- Closes the outside of a pool cleaner's left track drive. An owner takes it off to change the track.
- Datum: front axle, x rearward, z up; depth outward from the track's inner edge.
- Track: inner face at radius 64 round the front axle and 34 round the rear, at (356, −30); outer edge at depth 38.
- Side frame: four pads, tops at depth 17, 2.5 thick, each slotted 12.4 × 3.4; the upper slots' upper edges and the lower slots' lower edges are centred at (128, 22), (128, −44), (297, −6), (297, −44); two sockets 11.5 across at (93, −8) and (271, −24), same depth.
- Hub disc on the front axle, fixed: 42 across, depth 32 to 34.5.
- Turning wheel: spokes to depth 27.5 within radius 56; rim to depth 36.
- A trim bar, 40.8 × 8.8, shows through at the front axle.
- Knocks against pool walls at 11 m/min, about 0.6 J. Sun and chlorine.
- 20,000 a year; outward limit, depth 47.

Changing a track should not need screws, so this ASA moulding snaps on. Two 11 mm pegs locate it. Four hooks clamp the slotted pads between a shoulder and a 0.8 barb. Each arm is about 31 long and 3.3 thick at its root, so snapping in strains it by 1.5 × 3.3 × 0.8 / 31² = 0.4 %. The backs of the barbs slope, and the panel can be prised off from the tail.

The nose is far from those pads. Two more hooks grip the rim of the hub disc there and two ribs bear on its face. Eight radial ribs spread a knock from the hub into the skin; they end at depth 31, clear of the spokes.

The outline stays 1.5 inside the track's inner face, and the edge stops at depth 38.2, just clear of the track. The skin is 2.5 thick and reaches depth 47, which is the limit, with a 9 mm round at its edge. A dished disc with two curved slots surrounds the opening for the bar.

The part in CadQuery (millimetres):

```python
"""Left side panel. Drawn with x rearward, y up (called z in the comments) and z outward from the track's inner edge; the front axle stands at (-163, 72). Two pegs locate it; the backs of its six barbs slope, so that it can be prised off from the tail to change the track."""

import math
import cadquery as cq

WALL = 2.5
DRAFT, PIN_DRAFT = 0.7, 0.55  # degrees: on walls, and on the pegs' cores and the ribs beside them
SLOPE = math.tan(math.radians(DRAFT))
SIDES = (-1, 1)
FRONT_AXLE = (-163, 72)
REAR_AXLE = (193, 42)
STUB_END = 32
BLOCK_D = 42
HOOKS = ((-35, 94, 1), (-35, 28, -1), (134, 66, 1), (134, 28, -1))  # x, z, the way the barb looks
HOOK_WIDTH, HOOK_BARB, HOOK_BACK, PAD_TOP = 12, 0.8, 0.55, 17
PANEL_PEGS, PEG_D = ((-70, 64), (108, 48)), 11
PANEL_IN, PANEL_EDGE, PANEL_OUT, PANEL_DEPTH, PANEL_ROUND = 37, 38.2, 47, 9.5, 9
DISC_R, DISC_GROOVE, DISC_DISH, DISC_SINK, DISC_SLOT = 39, 2, 3.5, 7, 100  # the slots above and below the disc span this angle
HUB_HOOK, HUB_BARB, HUB_RIBS, HUB_RIB = (6, 14), 0.6, 8, (24, 53, 31)  # a hook's span beside the hub; a rib's radii and its edge
BAR_LENGTH, BAR_WIDTH = 41, 9


def peg(d, z0, z1, at=(0, 0), draft=DRAFT):
    """A round boss or core, d across at z0 and narrowing toward z1."""
    height = abs(z1 - z0)
    cone = cq.Solid.makeCone(d / 2, d / 2 - height * math.tan(math.radians(draft)), height, cq.Vector(*at, z0), cq.Vector(0, 0, z1 - z0))
    return cq.Workplane(obj=cone)


def facing_down(x, y, z):
    return cq.Workplane(cq.Plane(origin=(x, y, z), xDir=(1, 0, 0), normal=(0, 0, -1)))


def rib(x0, x1, y0, y1, z0, z1, draft=DRAFT):
    """A block that narrows from z0 down to z1."""
    return facing_down((x0 + x1) / 2, (y0 + y1) / 2, z0).rect(abs(x1 - x0), abs(y1 - y0)).extrude(z0 - z1, taper=draft)


def track_plan(depth, z):
    """The outline that lies depth inside the tips of the lugs, at height z."""
    def on(axle, angle):
        radius = axle[1] - depth
        return (axle[0] + radius * math.cos(angle), axle[1] + radius * math.sin(angle))
    front, rear = FRONT_AXLE, REAR_AXLE
    top, bottom = math.pi / 2 - 2 * math.atan((front[1] - rear[1]) / (rear[0] - front[0])), -math.pi / 2
    return (
        cq.Workplane("XY", origin=(0, 0, z))
        .moveTo(*on(front, bottom))
        .lineTo(*on(rear, bottom))
        .threePointArc(on(rear, 0), on(rear, top))
        .lineTo(*on(front, top))
        .threePointArc(on(front, math.pi), on(front, bottom))
        .close()
        .val()
    )


def hub_dish(inset=0):
    """The hollow in a side panel, with the crowned disc in it."""
    top, flat, foot = PANEL_OUT - inset, BAR_LENGTH / 2 + 2, DISC_R + DISC_GROOVE + inset * 0.6
    return (
        cq.Workplane("XZ", origin=(*FRONT_AXLE, 0))
        .moveTo(0, top - DISC_DISH)
        .lineTo(flat, top - DISC_DISH)
        .tangentArcPoint((DISC_R - DISC_GROOVE - inset * 0.2, top - DISC_SINK), relative=False)
        .lineTo(foot, top - DISC_SINK)
        .lineTo(foot + 4, top + 1)
        .lineTo(0, top + 1)
        .close()
        .revolve(360, (0, 0), (0, 1))
    )


def panel_body(inset=0):
    top, depth = PANEL_OUT - inset, PANEL_DEPTH + inset
    lean = (top - PANEL_IN) * math.tan(math.radians(3))
    body = cq.Solid.makeLoft([track_plan(depth, PANEL_IN), track_plan(depth + lean, top)], True)
    return cq.Workplane(obj=body).faces(">Z").edges().fillet(PANEL_ROUND - inset).cut(hub_dish(inset))


def disc_slot(way):
    inner, outer, floor = DISC_R - DISC_GROOVE / 2, DISC_R + DISC_GROOVE / 2, PANEL_OUT - DISC_SINK - WALL
    return (
        cq.Workplane("XZ")
        .polyline([(inner, floor), (outer, floor), (outer, PANEL_OUT), (inner, PANEL_OUT)])
        .close()
        .revolve(DISC_SLOT, (0, 0), (0, 1))
        .rotate((0, 0, 0), (0, 0, 1), way * 90 - DISC_SLOT / 2)
        .translate((*FRONT_AXLE, 0))
    )


def hub_hook(way):
    """They snap over the rim of the hub disc, while two ribs bear on its face"""
    rim, under, root = BLOCK_D / 2, STUB_END, PANEL_OUT - DISC_DISH - 1
    profile = [(rim - 0.9, root), (rim + 1.6, root), (rim + 1.35, under - 3.4), (rim + 0.3, under - 3.4), (rim - HUB_BARB, under - 1.3), (rim - HUB_BARB, under - 0.7),
               (rim + 0.15, under + 0.05), (rim + 0.15, under + 1.8), (rim - 0.75, under + 4.4)]
    return (
        cq.Workplane("XZ")
        .polyline(profile)
        .close()
        .revolve(360, (0, 0), (0, 1))
        .intersect(rib(way * HUB_HOOK[0], way * HUB_HOOK[1], 0, way * BLOCK_D, root, under - 4))
        .translate((*FRONT_AXLE, 0))
    )


def hub_ribs():
    """They carry the panel's nose from the hub"""
    (inner, outer, edge), top = HUB_RIB, PANEL_OUT - 1
    ribs = (
        facing_down(*FRONT_AXLE, top)
        .polarArray((inner + outer) / 2, 0, 360, HUB_RIBS)
        .rect(outer - inner, 1.8)
        .extrude(top - edge, taper=DRAFT)
    )
    for way in SIDES:
        bearer = rib(-0.85, 0.85, way * BAR_WIDTH, way * (inner + 1), top, STUB_END + WALL + 0.1)
        ribs = ribs.union(bearer.translate((*FRONT_AXLE, 0)))
    return ribs.cut(hub_dish(1))


root, under = PANEL_OUT - WALL + 0.5, PAD_TOP - WALL - 0.1
hook = [(-1.7, root), (1.6, root), (1.1, PAD_TOP), (0, PAD_TOP), (0, under), (HOOK_BARB, under - HOOK_BACK), (HOOK_BARB - 0.02, under - 1.2), (-0.4, under - 4), (-1.3, under - 4)]

# the shell's edge is trimmed all round, but not under the disc
trim = (
    cq.Workplane("XY", origin=(0, 0, PANEL_EDGE))
    .rect(1000, 1000)
    .moveTo(*FRONT_AXLE)
    .circle(HUB_RIB[1])
    .extrude(-PANEL_EDGE)
)
panel = panel_body().cut(panel_body(WALL)).cut(trim).union(hub_ribs())
for way in SIDES:
    panel = panel.union(hub_hook(way))

groove = (
    cq.Workplane("XY", origin=(*FRONT_AXLE, PANEL_OUT - DISC_SINK))
    .circle(DISC_R + DISC_GROOVE / 2)
    .circle(DISC_R - DISC_GROOVE / 2)
    .extrude(-0.9)
)
bar = cq.Workplane("XY", origin=(*FRONT_AXLE, PANEL_IN)).slot2D(BAR_LENGTH, BAR_WIDTH).extrude(PANEL_OUT - PANEL_IN)
panel = panel.cut(groove).cut(bar)
for way in SIDES:
    panel = panel.cut(disc_slot(way))

for x, z, way in HOOKS:
    arm = cq.Workplane("YZ").polyline([(way * u, v) for u, v in hook]).close().extrude(HOOK_WIDTH, both=True)
    arm = arm.intersect(rib(-HOOK_WIDTH / 2 - 0.35, HOOK_WIDTH / 2 + 0.35, -9, 9, root, 0))
    panel = panel.union(arm.translate((x, z, 0)))

for x, z in PANEL_PEGS:
    panel = (
        panel
        .union(peg(PEG_D + 2 * (root - PAD_TOP) * SLOPE, root, PAD_TOP - 6, (x, z)))
        .union(rib(x - 8, x + 8, z - 0.9, z + 0.9, root, PAD_TOP + 0.1, PIN_DRAFT))
        .cut(peg(PEG_D - 3.2, PAD_TOP - 6, root - 0.5, (x, z), PIN_DRAFT))
    )

result = panel
```
